Each slot of a 400 V inverter-fed motor needs a lining that keeps the winding off the steel core, with the winding at about 135 °C and insulation class F (155 °C) required; 96,000 are needed a year. Measured from the shaft axis, the slot's mouth is 2.2 mm wide from a radius of 56 to 57 mm, opens to 4.2 mm at 58 mm, and widens evenly to 6.8 mm at its flat floor at 78 mm, through a core 280 mm long. Up to 48 wires of 1.0 mm are drawn in through the mouth, a wedge then closes the slot beneath it out to a radius of 60 mm, and the coils turn sideways 4 mm beyond each end of the core.

The section is the same all along, so the liner is cut from a thin PPSU profile; 96,000 pieces use 27 km of it a year, enough for a dedicated profile. PPSU stands the class F temperature.

The outside follows the slot with 0.08 mm of play, so it slides in from the end and resin later fills the gap. The wall is 0.5 mm. Behind the wedge that leaves about 77 mm² for wires whose copper takes 38 mm².

Two lips follow the tooth tips up to the edges of the 2.2 mm mouth. They leave the mouth free for the wires and lap over the wedge, so there is no straight path from copper to tooth. At 286 mm long, the liner stands 3 mm out of each end of the core, just short of where the coils turn. The floor corners are rounded, 1 mm outside and 0.5 mm inside.

CAD program (build123d, mm):

```python
"""Slot liner. Its lips follow the tooth tips and lap over the wedge."""

from math import atan, cos, sqrt
from build123d import *

STACK_L = 280
SLOT_MOUTH, SLOT_LIP_R, SLOT_TOP_R, SLOT_FLOOR_R, SLOT_TOP_W, SLOT_FLOOR_W = 2.2, 57, 58, 78, 4.2, 6.8
SLOT_SLOPE = (SLOT_FLOOR_W - SLOT_TOP_W) / 2 / (SLOT_FLOOR_R - SLOT_TOP_R)
LINER_T = 0.5
LINER_R = 0.5
LINER_OVER = 3
SLOT_PLAY = 0.08  # all round liner and wedge, so that they slide in; the resin fills it


def both_sides(points):
    return [(r, -w) for r, w in points] + points[::-1]


def slot_half_width(r, inset=0):
    return SLOT_TOP_W / 2 + (r - SLOT_TOP_R) * SLOT_SLOPE - inset / cos(atan(SLOT_SLOPE))


def slot_flank(inset, end=None):
    """Lip, knee and end of a slot's flank, so far inside the liner's skin."""
    gap = SLOT_PLAY + inset
    knee = SLOT_TOP_R + gap * (sqrt(2) - 1) / (1 - SLOT_SLOPE)
    return [(SLOT_LIP_R + gap * sqrt(2), SLOT_MOUTH / 2), *[(r, slot_half_width(r, gap)) for r in (knee, end or SLOT_FLOOR_R - gap)]]


LINER_L = STACK_L + 2 * LINER_OVER

with BuildPart() as liner:
    for inset, mouth, mode in ((0, [], Mode.ADD), (LINER_T, [(SLOT_LIP_R, SLOT_MOUTH / 2)], Mode.SUBTRACT)):
        with BuildSketch() as fold:
            Polygon(*both_sides(mouth + slot_flank(inset)), align=None)
            fillet(fold.vertices().group_by(Axis.X)[-1], LINER_R + LINER_T - inset)
        extrude(amount=LINER_L, mode=mode)

result = liner.part
```
